- Leads air and water vapour from a heated vacuum chamber up through the cabinet to a manifold. The pump draws 50 l/min.
- Datum: the top face of the chamber's socket, on its upright axis.
- Socket: M14 x 1.5, 14 mm deep, with a copper ring of 14 x 18 x 1.5 mm on top.
- Cabinet top: 78 mm up, with a 26 mm hole. The part goes in from above and is tightened from outside.
- Plinth sheet: from 122 to 124 mm up, with an 18 mm hole.
- Manifold: underside 124 mm up, with a 14 mm reamed bore, 13 mm deep. An FKM O-ring, 11 x 2 mm, seals there.
- The socket reaches 200 °C and rises up to 1 mm as it warms. The O-ring should stay cooler.
- Knocks on the manifold must not unscrew this part.
- One per oven, 200 ovens a year.

The lower end is fixed and the upper end must slide, so one is a thread and the other a plain plug. The M14 stud tightens onto the copper ring. The 13.8 mm plug enters the manifold by 9.5 mm, leaving 3.5 mm of bore above it for the 1 mm rise. Being round, it passes almost no torque down to the thread.

The O-ring's groove is 11 mm across. In the 14 mm bore that leaves 1.5 mm for a 2 mm cord, a 25% squeeze.

It is turned from 304 tube, which stands the vapour and conducts far less heat up to the O-ring than brass would. The 8 mm bore gives the pump 50 mm² and leaves a 1.5 mm wall under the groove.

The 18 mm body covers the copper ring and clears the cabinet's hole by 4 mm all round. Two flats, 16 mm apart and 22 mm high, start 15.5 mm above the cabinet's top, where a spanner reaches them. The body ends 6.5 mm below the plinth sheet, so it never lifts it.

CAD program (CadQuery, mm):

```python
"""Riser, upright, with z = 0 at the stud's tip, 10.5 mm below the socket's top face."""

import cadquery as cq

M14 = (14, 1.5)
RELIEF = 2
EDGE = 0.5
COPPER_T = 1.5
HEIGHT = 425
FOOT_H = 48
PLINTH_H = 46
TOP_Z = FOOT_H + HEIGHT
AXIS_Z = FOOT_H + HEIGHT / 2
BORE = 225
WALL = 3
SHELL_D = BORE + 2 * WALL
RISER_D = 18
RISER_BORE = 8
RISER_STUD = 12
RISER_AF = 16
RISER_FLATS = 22
NIPPLE_D, NIPPLE_L, NIPPLE_IN = 13.8, 18, 9.5  # the riser's top plugs into the manifold, and slides there as it warms
NIPPLE_GROOVE_D, NIPPLE_GROOVE_W, NIPPLE_GROOVE_AT = 11, 2.7, 3.5  # 25% squeeze on a 2 mm cord
BOSS_L = 19
RISER_Z = AXIS_Z + SHELL_D / 2 + BOSS_L + COPPER_T - RISER_STUD
RISER_L = TOP_Z + PLINTH_H + NIPPLE_IN - RISER_Z


def root(thread):
    return round(thread[0] - 1.5 * thread[1], 1)


def threaded(thread, shoulder, relief=RELIEF):
    """The profile of a male thread with a chamfer at its tip, at z = 0, and a relief at its shoulder."""
    r, r_root = thread[0] / 2, root(thread) / 2
    return [
        (r_root, 0),
        (r, r - r_root),
        (r, shoulder - relief),
        (r_root, shoulder - relief),
        (r_root, shoulder),
    ]


shoulder, groove = RISER_L - NIPPLE_L, RISER_L - NIPPLE_GROOVE_AT
profile = [
    (0, 0),
    *threaded(M14, RISER_STUD),
    (RISER_D / 2, RISER_STUD),
    (RISER_D / 2, shoulder),
    (NIPPLE_D / 2, shoulder),
    (NIPPLE_D / 2, groove - NIPPLE_GROOVE_W / 2),
    (NIPPLE_GROOVE_D / 2, groove - NIPPLE_GROOVE_W / 2),
    (NIPPLE_GROOVE_D / 2, groove + NIPPLE_GROOVE_W / 2),
    (NIPPLE_D / 2, groove + NIPPLE_GROOVE_W / 2),
    (NIPPLE_D / 2, RISER_L),
    (0, RISER_L),
]

# spanner flats, clear above the cabinet's top
flats = (
    cq.Workplane("XY", origin=(0, 0, shoulder - RISER_FLATS))
    .pushPoints([(0, (RISER_AF + RISER_D) / 2), (0, -(RISER_AF + RISER_D) / 2)])
    .rect(2 * RISER_D, RISER_D)
    .extrude(RISER_FLATS)
)

riser = (
    cq.Workplane("XZ")
    .polyline(profile)
    .close()
    .revolve(360, (0, 0, 0), (0, 1, 0))
    .faces(">Z")
    .edges()
    .chamfer(EDGE)
    .cut(flats)
    .faces(">Z")
    .workplane()
    .hole(RISER_BORE)
)

result = riser
```
